Three small servo motors in a welding robot each drive a toothed belt, and each hangs in a window 66 mm long and 63 mm wide in an aluminium casting. This piece holds the motor in the window and lets a fitter tension the belt. From the shaft's centre, the motor has a 60 mm square face, a 50 mm pilot and four M4 clearance holes on a 70 mm circle, with its screws coming from the motor's side; the casting has an M5 thread 40 mm away on either side, along the window's length, which is roughly the belt's direction. The motor weighs up to 1.7 kg and the belt pulls with about 180 N at the motor's peak torque. 4,500 plates are needed a year.

The motor fills the window, so the plate can rest on the casting only beyond the window's ends. It is a 62 mm square with an ear at each end, 98 mm long in all.

Each ear has a slot 5.5 mm wide that lets the plate shift about 1.4 mm either way along the belt, which takes up the slack of a belt of fixed length. Tightening two M5 screws then holds it by friction.

Steel 4 mm thick gives the motor's M4 screws a full diameter of thread, so no nuts are needed. The bore is 50.3 mm, close enough to centre the motor's pilot. Laser cutting makes outline, bore and slots in one go; only the four threads are added, and then thin zinc against rust.

The part in build123d (millimetres):

```python
"""Motor plate."""

import math
from collections import namedtuple
from build123d import *

STOCK = 3  # left on cast faces for machining
LEAD_IN = 0.6
DRILL_POINT = 140
PITCH = {3: 0.5, 4: 0.7, 5: 0.8, 6: 1, 8: 1.25, 10: 1.5, 12: 1.75, 16: 2}
WAYS = {"+X": (1, 0, 0), "-X": (-1, 0, 0), "+Y": (0, 1, 0), "-Y": (0, -1, 0), "+Z": (0, 0, 1), "-Z": (0, 0, -1)}


def on(way, x=0, y=0, z=0, turn=0):
    """A frame on a face that looks that way; its z points out of the metal."""
    return Plane((x, y, z), x_dir=WAYS["+Y" if way[1] == "X" else "+X"], z_dir=WAYS[way]).location * Rot(0, 0, turn)


def polar(r, angle, x=0, y=0):
    return x + r * math.cos(math.radians(angle)), y + r * math.sin(math.radians(angle))


def ring(at, circle, count, start=0, skip=()):
    return [at * Pos(*polar(circle / 2, start + 360 * k / count)) for k in range(count) if k not in skip]


def arcs_of(circles):
    """Each circle with the angle at which the band meets it and the angle through which it lies on it."""
    normals = [math.degrees(math.atan2(b[1] - a[1], b[0] - a[0]) - math.acos((a[2] - b[2]) / math.dist(a[:2], b[:2])))
               for a, b in zip(circles, circles[1:] + circles[:1])]
    return [(x, y, r, normals[k - 1], (normals[k] - normals[k - 1]) % (360 if r >= 0 else -360)) for k, (x, y, r) in enumerate(circles)]


def outline(circles):
    arcs = [[polar(r, start + sweep * t, x, y) for t in (0, 0.5, 1)] for x, y, r, start, sweep in arcs_of(circles)]
    with BuildSketch() as sketch:
        with BuildLine():
            for arc, following in zip(arcs, arcs[1:] + arcs[:1]):
                if arc[0] != arc[2]:
                    ThreePointArc(*arc)
                Line(arc[2], following[0])
        make_face()
    return sketch.sketch.face()


def corners(*points):
    """The circles of a polygon with rounded corners (x, y, radius)."""
    if sum(a[0] * b[1] - a[1] * b[0] for a, b in zip(points, points[1:] + points[:1])) < 0:
        points = points[::-1]
    circles = []
    for before, (x, y, *r), after in zip(points[-1:] + points[:-1], points, points[1:] + points[:1]):
        a, b = (Vector(x, y) - Vector(*before[:2])).normalized(), (Vector(*after[:2]) - Vector(x, y)).normalized()
        radius = math.copysign(r[0], a.cross(b).Z) if r else 0
        centre = Vector(x, y) + Vector(-a.Y - b.Y, a.X + b.X) * (radius / (1 + a.dot(b)))
        circles.append((centre.X, centre.Y, radius))
    return circles


def oblong(x0, x1, y0, y1, r=0):
    return [(x0 + r, y0 + r, r), (x1 - r, y0 + r, r), (x1 - r, y1 - r, r), (x0 + r, y1 - r, r)]


def centred(w, h, r=0, x=0, y=0):
    return oblong(x - w / 2, x + w / 2, y - h / 2, y + h / 2, r)


def inset(circles, by):
    return [(x, y, r - by) for x, y, r in circles]


def slab(circles, z0, z1, draft=0, top=0, bottom=0):
    """An outline extruded from z0 to z1, with draft and with edge radii at its top and bottom."""
    with BuildPart() as body:
        if draft:
            loft([Pos(0, 0, z0) * outline(circles), Pos(0, 0, z1) * outline(inset(circles, (z1 - z0) * math.tan(math.radians(draft))))], ruled=True)
        else:
            extrude(Pos(0, 0, z0) * outline(circles), amount=z1 - z0, dir=(0, 0, 1))
        for radius, end in ((top, -1), (bottom, 0)):
            if radius:
                fillet(body.faces().sort_by(Axis.Z)[end].edges(), radius)
    return body.part


def turned(*profile):
    """A half section (radius, z, corner radius) revolved about z."""
    with BuildPart() as body:
        revolve(Plane.XZ * outline(corners(*profile)), axis=Axis.Z)
    return body.part


Facing = namedtuple("Facing", "name at w h stock", defaults=[STOCK])  # at: the middle of the finished face
Pocket = namedtuple("Pocket", "name at circles depth")  # at and places: the mouth
LeadIn = namedtuple("LeadIn", "name places d depth")  # at the mouth of a seat that is reamed, or finished from its far side
Drilled = namedtuple("Drilled", "name places d depth ream", defaults=[False])
Tapped = namedtuple("Tapped", "name places d depth pitch", defaults=[None])


def tap_drill(hole):
    """Pitch, drill size and drilled depth of a tapped hole."""
    pitch = hole.pitch or PITCH[hole.d]
    return pitch, round(hole.d - pitch + 0.01, 1), hole.depth + 2.5 * pitch


def plain_drill(hole):
    """Drill size and drilled depth of a plain or reamed hole."""
    return hole.d - hole.ream * (0.25 if hole.d > 13 else 0.2), hole.depth + hole.ream


def drill_tip(d):
    return d / 2 / math.tan(math.radians(DRILL_POINT / 2))


def machine(features):
    """Cuts the features from the part that is being built."""
    for cut in features:
        if isinstance(cut, Facing):
            tools = [cut.at * slab(centred(cut.w, cut.h), 0, cut.stock + 1)]
        elif isinstance(cut, Pocket):
            tools = [cut.at * slab(cut.circles, -cut.depth, 0.5)]
        else:
            r = cut.d / 2
            if isinstance(cut, Tapped):
                _, core, deep = tap_drill(cut)
                side = [(0, -deep - drill_tip(core)), (core / 2, -deep), (core / 2, -cut.depth), (r, -cut.depth), (r, 0.5)]
            elif isinstance(cut, Drilled):
                core, deep = plain_drill(cut)
                side = [(0, -deep - drill_tip(core)), (core / 2, -deep), *([(core / 2, -cut.depth), (r, -cut.depth)] if cut.ream else []), (r, 0.5)]
            elif isinstance(cut, LeadIn):
                side = [(0, -LEAD_IN - 1), (r - 1, -LEAD_IN - 1), (r + LEAD_IN + 0.5, 0.5)]
            else:
                side = [(0, -cut.depth), (r, -cut.depth), *([(r, -LEAD_IN), (r + LEAD_IN + 0.5, 0.5)] if cut.fit else [(r, 0.5)])]
            tool = turned(*side, (0, 0.5))
            tools = [at * tool for at in cut.places]
        add(tools, mode=Mode.SUBTRACT, clean=False)


Servo = namedtuple("Servo", "name frame pilot pilot_h circle screw flange stator brake length cap shaft shaft_l key grams plugs")  # plugs: threads of the sealed sockets
SERVO_200 = Servo("AC servo motor 60 frame, 200 V 200 W, 0.64 N m at 3000 rpm, 1.9 peak, to 6000 rpm", 60, 50, 3, 70, 4, 6, 48, 84, 108, 52, 11, 30,
                  0, 1250, ())


def motor_bolts(at, servo):
    return ring(at, servo.circle, 4, 45)


MOTOR_PLATE_T, MOTOR_PLATE_EARS = 4, [(-40, 0), (40, 0)]  # slotted, to tension the belt
MOTOR_PLATE = [(42, 0, 7), (25, 25, 6), (-25, 25, 6), (-42, 0, 7), (-25, -25, 6), (25, -25, 6)]
BEND_RADIUS = {4: 8, 6: 14}  # inside, for S355, by thickness
Sheet = namedtuple("Sheet", "t circles holes flanges cuts", defaults=[(), ()])


def flange_edge(flange):
    (x0, y0), (x1, y1) = flange.a, flange.b
    return Pos((x0 + x1) / 2, (y0 + y1) / 2) * Rot(0, 0, math.degrees(math.atan2(y0 - y1, x0 - x1)))


def bend_centre(flange, t):
    return t + BEND_RADIUS[t] if flange.up > 0 else -BEND_RADIUS[t]


def flange_frame(flange, t):
    """The flange's underside, as bent."""
    pivot = bend_centre(flange, t)
    return flange_edge(flange) * Pos(0, 0, pivot) * Rot(90 * flange.up, 0, 0) * Pos(0, 0, -pivot)


def flange_outline(flange):
    half = math.dist(flange.a, flange.b) / 2
    return corners((-half, 0), (half, 0), (half, flange.length, 6), (-half, flange.length, 6))


def pierced(circles, holes):
    with BuildSketch() as blank:
        if len(circles) > 1:
            add(outline(circles))
        else:
            Circle(circles[0][2])
        for hole in holes:
            if isinstance(hole, list):
                add(outline(hole), mode=Mode.SUBTRACT)
            else:
                with Locations(hole[:2]):
                    Circle(hole[2] / 2, mode=Mode.SUBTRACT)
    return blank.sketch


MOTOR_PLATE_SHEET = Sheet(MOTOR_PLATE_T, MOTOR_PLATE,
                          [(0, 0, SERVO_200.pilot + 0.3), *([(x - 1.2, y, 2.75), (x + 1.2, y, 2.75)] for x, y in MOTOR_PLATE_EARS)],
                          cuts=[Tapped("motor screws", motor_bolts(Pos(0, 0, MOTOR_PLATE_T), SERVO_200), 4, 6)])
sheet = MOTOR_PLATE_SHEET

t = sheet.t
with BuildPart() as piece:
    extrude(pierced(sheet.circles, sheet.holes), amount=t)
    for flange in sheet.flanges:
        edge, frame = flange_edge(flange), flange_frame(flange, t)
        section = edge * on("+Y", z=t / 2) * outline(centred(math.dist(flange.a, flange.b), t))
        revolve(section, axis=Axis((0, 0, bend_centre(flange, t)), (flange.up, 0, 0)).located(edge), revolution_arc=90)
        extrude(frame * pierced(flange_outline(flange), flange.holes), amount=t)
    machine(sheet.cuts)

result = piece.part
```
